- Seals an inkjet head when it is parked, so that its nozzles don't dry out.
- Below: a flat plastic plate, 26 mm wide, to which the part is fixed. It has a 1.5 mm drain hole, 1.5 mm from the middle of the head's face, toward the rear.
- Above: the head's flat face, 23 x 14 mm, with a row of nozzles 18 mm long down its middle. The plate ends flush with the face's rear edge.
- The head comes down squarely, to any height we set, with up to 30 N.
- While printing, glass slides pass 3 mm above the plate and must not touch the part.
- Wet with ink and cleaner. 300 a year.

Nothing may touch the nozzles, so the seal is a frame that presses on the face around them. I cut it by laser from 1.5 mm closed-cell EPDM foam; open cells would soak up ink. At that height, slides pass 1.5 mm clear.

The outside is 23 x 13 mm, just within the head's face. The window is 19.6 x 7 mm, so it clears the 18 mm row by 0.8 mm at each end and takes in the drain hole. That leaves 1.7 mm of foam at the ends and 3 mm along the sides.

The head should stop with the foam squeezed by 30 %, to 1.05 mm. Over about 156 mm², at roughly 50 kPa, that takes 8 N of the 30 N available. Rounded corners keep the narrow frame from tearing. How the foam stands up to the chosen ink is to be tested.

The part in CadQuery (millimetres):

```python
"""Cap lip.

x runs to the rear, y to the left and z up. The middle of the head's face is at x = -34.5, y = 7, and the plate's top at z = 9.
"""

import cadquery as cq

HEAD_X = -34.5
HEAD_Y = 7

CAP_TOP = 10.5
LIP_T = 1.5
LIP_FOOT = CAP_TOP - LIP_T

plane = cq.Workplane("XY", origin=(HEAD_X, HEAD_Y, LIP_FOOT))

opening = plane.rect(19.6, 7).extrude(LIP_T).edges("|Z").fillet(1.5)
lip = plane.rect(23, 13).extrude(LIP_T).edges("|Z").fillet(3).cut(opening)

result = lip
```
